This piston works in the 23 mm steel cylinder of a prosthetic knee's damper, in hydraulic oil at up to 250 bar, and must seal in both directions. Heights count from its top face: the rod comes from above with a 13 mm collar, 2 thick, whose upper side lies flush with that face, then a 2 mm relief and an M10 x 1 thread from 4 to 9.5 below it, to be tightened to 12 kN; at the top of the stroke the piston rests on a rubber ring in a 16.5 mm hole, where six 2 mm ports in the cylinder's wall, centred 1.4 below the top face, have to stay open, and in every step 5.7 kN press it 0.6 further, onto the flat face round the hole. The yearly need is 1,500.

The ports decide the upper end. Over its top 2 mm the piston is only 20 mm across, so oil still reaches them when it stands against its stop. That neck also lands outside the 16.5 mm hole, on about 80 mm², or 70 MPa.

Below it the skirt is 22.8 mm, 0.1 clear of the steel all round. It never touches: a split PTFE guide band runs in the lower groove, and a PTFE slipper on an O-ring seals both ways in the upper one.

The rod's collar sits in a recess 13.2 wide. About 5 mm of thread is engaged, and the preload shears it with 12,000 / (π × 10 × 5 × 0.5) = 150 MPa, which 7075-T6 bears. Two 2.5 mm holes in the underside take a pin spanner. Skirt, grooves, recess and thread are turned in one chucking, so they run true to each other.

The part in build123d (millimetres):

```python
"""Piston."""

import math
from build123d import *

def tan(degrees):
    return math.tan(math.radians(degrees))


def steps(z, *parts):
    """A turned outline (diameter, z), upward from z. A part is diameter, length, and its lower and upper chamfer (negative in a bore)."""
    points = []
    for d, length, low, high in ((*part, 0, 0)[:4] for part in parts):
        points += [(d - 2 * low, z), (d, z + abs(low)), (d, z + length - abs(high)), (d - 2 * high, z + length)]
        z += length
    return [p for p, q in zip(points, [(-1, 0), *points]) if math.dist(p, q) > 1e-6]


def point(d):
    """The height of a 140 degree drill's point."""
    return d / 2 * tan(20)


BORE = 23
PISTON_H = 10
PISTON_THREAD = 10
COLLAR_D = 13
COLLAR_T = 2
PISTON_BODY = steps(-PISTON_H, (BORE - 0.2, PISTON_H - 2, 0.2, 0.2), (20, 2, 0, 0.3))
PISTON_BORE = steps(-PISTON_H, (PISTON_THREAD, PISTON_H - COLLAR_T), (COLLAR_D + 0.2, COLLAR_T))
PISTON_GROOVE = (BORE - 4.9, -5.4, -3.2)
BAND_GROOVE = (BORE - 3.1, -9.2, -6.7)
PISTON_KEY = (2.5, 14, 3)  # two holes for a pin spanner: diameter, spacing, depth


def side(y=0):
    """The plane of side outlines (x, z), at y; its normal is -y."""
    return Plane.XZ.offset(-y)


def shape(points, rounds=None):
    """A sketch through the corners; rounds gives the radius at some of them."""
    with BuildSketch() as sketch:
        with BuildLine():
            Polyline(*points, close=True)
        make_face()
        for corner, radius in (rounds or {}).items():
            fillet(sketch.vertices().sort_by_distance((*corner, 0))[0], radius)
    return sketch.sketch


def half_section(outer, bore=None):
    """The sketch that a turned outline is revolved from."""
    inner = bore or [(0, z) for d, z in (outer[0], outer[-1]) if d]
    return side() * shape([(d / 2, z) for d, z in outer + inner[::-1]])


def groove(root, low, high, rim=40):
    """The sketch of a groove from its root out to rim."""
    return side() * shape([(root / 2, low), (rim / 2, low), (rim / 2, high), (root / 2, high)])


def drilled(d, depth, thread=0, tapped=0):
    """A hole from z = 0 downward, with the drill's point; its thread is plain at the major diameter."""
    parts = [(d, depth - tapped), (thread, tapped)] if thread else [(d, depth)]
    with BuildPart() as hole:
        revolve(half_section([(0, -depth - point(d)), *steps(-depth, *parts)]), Axis.Z)
    return hole.part


d, spacing, depth = PISTON_KEY
with BuildPart() as piston:
    revolve(half_section(PISTON_BODY, PISTON_BORE), Axis.Z)
    for ring_groove in (PISTON_GROOVE, BAND_GROOVE):
        revolve(groove(*ring_groove), Axis.Z, mode=Mode.SUBTRACT)
    with Locations(Location((0, 0, -PISTON_H), (180, 0, 0))), PolarLocations(spacing / 2, 2):
        add(drilled(d, depth), mode=Mode.SUBTRACT)

result = piston.part
```
